Three nested disc springs press a semiconductor stack together. This part surrounds the stack and holds the springs down for the life of the device. Heights are from the steel ring it stands on.

- Foot: fixed to the ring, centred by a copper boss 31.8 mm across and 0.5 mm high.
- Springs: 31.5 mm across; upper rim at height 12.65 when loaded.
- Force: 5,600 N while being closed, 5,250 N afterwards. The closing operation must add no force to the stack, and must suit stacks of slightly different height.
- Around it: a cover with a 35.5 mm bore. Above it: ceramic at height 15.7, which sinks 0.3 mm as the cover is welded on.
- Inside it: a PTFE liner, 31.7 mm outside.
- Quantity: 20,000 a year.

Closing without axial force rules out rolling the rim down. The tube is left plain above the springs, and opposed radial punches stake it inward at eight places while a ram holds the load.

S355 steel can be staked cold and laser-welded to the ring. Turned from tube, it is 32 mm inside, 34.5 mm outside and 15 mm high, which clears the cover by 0.5 mm and the ceramic by 0.4 mm once it has sunk. The wall section is 131 mm², so 5,250 N gives 40 MPa.

Each stake goes 1 mm deep with a 5 mm radius and reaches 0.75 mm over the spring's rim. It carries 656 N, mainly through its two sides, each 1.25 mm thick and 2.35 mm high: about 112 MPa in shear. A 0.3 mm chamfer at the mouth leads liner and springs in.

CAD program (FreeCAD, mm):

```python
"""Retaining tube. Opposed radial punches stake its rim inward over the loaded disc springs; no forming force passes through the chip."""

import FreeCAD as App
import Part
from FreeCAD import Vector

LEAD_IN = 0.3
HEX_H = 8
RING_T = 1.5
PEDESTAL_H = 0.5
BOSS_H = 2  # the boss centres the weld ring and the retaining tube
RETAINER_D, RETAINER_BORE, RETAINER_H = 34.5, 32, 15
STAKES, STAKE_R, STAKE_DEPTH = 8, 5, 1
CHIP_T = 0.5
ANODE_T, FOIL_T, MOLY_T = 1.2, 0.1, 0.5
HEAD_H = 2.5
MICA_T = 0.3
ALUMINA_T = 1.5
WASHER_T = 1
DISCS = 3
DISC_T = 1.25
DISC_CONE = 0.3
RETAINER_Z = HEX_H + RING_T
FLOOR_Z = HEX_H + BOSS_H
ANODE_Z = FLOOR_Z + PEDESTAL_H
CHIP_Z = ANODE_Z + ANODE_T
FOIL_Z = CHIP_Z + CHIP_T
POST_Z = FOIL_Z + FOIL_T + MOLY_T
MICA_Z = POST_Z + HEAD_H
ALUMINA_Z = MICA_Z + MICA_T
DISC_Z = ALUMINA_Z + ALUMINA_T + WASHER_T
STAKE_Z = DISC_Z + DISCS * DISC_T + DISC_CONE


def stakes(d):
    """Cylinders around the tube that reach STAKE_DEPTH inside diameter d."""
    base = Vector(d / 2 + STAKE_R - STAKE_DEPTH, 0, STAKE_Z - RETAINER_Z)
    punch = Part.makeCylinder(STAKE_R, RETAINER_Z + RETAINER_H - STAKE_Z, base)
    return [punch.rotated(Vector(0, 0, 0), Vector(0, 0, 1), i * 360 / STAKES) for i in range(STAKES)]


bore = Part.makeCylinder(RETAINER_BORE / 2, RETAINER_H)
lead_in = Part.makeCone(
    RETAINER_BORE / 2, RETAINER_BORE / 2 + LEAD_IN, LEAD_IN, Vector(0, 0, RETAINER_H - LEAD_IN)
)
# the staked rim bulges into the bore and leaves hollows outside
bore = bore.fuse(lead_in).cut(stakes(RETAINER_BORE))
tube = Part.makeCylinder(RETAINER_D / 2, RETAINER_H).cut(bore).cut(stakes(RETAINER_D))

result = tube.removeSplitter()
Part.show(result)
```
